- Pressure barrel of a rodless air cylinder. A piston with magnets runs inside and drags a magnetic slider along the outside.
- Datum: either end face. The two end faces are 281 mm apart, and a cover seats on each.
- Each cover has an M26 x 0.5 spigot reaching 9 mm in, with a 25.2 mm pilot over its last 1.2 mm. It clamps with 3.5 kN.
- The piston suits a 25 mm bore. Its seal measures 25.7 mm when free; its guide band comes within 11.9 mm of the datum.
- The piston is fitted through a loose sleeve of 0.2 mm wall that shields the seal from the thread.
- Inner poles are 24.4 mm across, outer poles are bored 28.5 mm. The slider's bearings are bored 27.95 mm.
- Proof pressure 10.5 bar; speed 400 mm/s; 0 to 50 °C, dusty.
- 3,000 a year.

The wall lies between two sets of magnets, so it must be non-magnetic and thin. I use stainless 304, which also conducts poorly and so adds little eddy drag. The stock is cylinder tube drawn to its 25 mm bore, sawn, then turned and threaded at the ends and ground outside to 27.8 mm. That leaves 0.15 mm of running clearance in the slider's bearings.

The wall is 1.4 mm, and 0.9 mm behind the M26 thread. The clamp puts 3,500 N / 76 mm² = 46 MPa there, while proof pressure gives only 9.4 MPa of hoop stress in the plain wall.

The thread is 8.2 mm deep. A 25.5 mm core follows to 9.7 mm, which takes the pilot and the fitting sleeve. A 15 degree cone then leads the seal into the bore. It ends 10.6 mm in, so the guide band, at 11.9 mm, never runs onto it.

CAD program (CadQuery, mm):

```python
"""Tube. Non-magnetic barrel, drawn to size inside and ground outside, with a fine thread in each end.

The tube lies along z, with z = 0 halfway along it, 140.5 mm from either end face.
"""

from math import radians, tan
import cadquery as cq

BORE = 25
STROKE = 200
EDGE = 0.3  # broken edge
SHOULDER_SPAN = STROKE + 111
COVER_L = 15
SPIGOT_D = 26
TUBE_D = 27.8
TUBE_L = SHOULDER_SPAN - 2 * COVER_L
TUBE_THREAD_L, TUBE_MOUTH_D = 8.2, SPIGOT_D + 0.1
TUBE_CORE_D, TUBE_CORE_L = 25.5, 9.7  # the thread's crests and run-out, wide enough for the piston's fitting sleeve
TUBE_RAMP_ANGLE = 15  # a smooth cone behind the thread leads the seal into the bore
TUBE_RAMP_L = (TUBE_CORE_D - BORE) / 2 / tan(radians(TUBE_RAMP_ANGLE))

end = TUBE_L / 2
half = [
    (TUBE_D / 2, end - EDGE),
    (TUBE_D / 2 - EDGE, end),
    (TUBE_MOUTH_D / 2, end),
    (SPIGOT_D / 2, end - (TUBE_MOUTH_D - SPIGOT_D) / 2),
    (SPIGOT_D / 2, end - TUBE_THREAD_L),
    (TUBE_CORE_D / 2, end - TUBE_THREAD_L),
    (TUBE_CORE_D / 2, end - TUBE_CORE_L),
    (BORE / 2, end - TUBE_CORE_L - TUBE_RAMP_L),
]
tube = (
    cq.Workplane("XZ")
    .polyline(half + [(r, -z) for r, z in reversed(half)])
    .close()
    .revolve(360, (0, 0), (0, 1))
)

result = tube
```
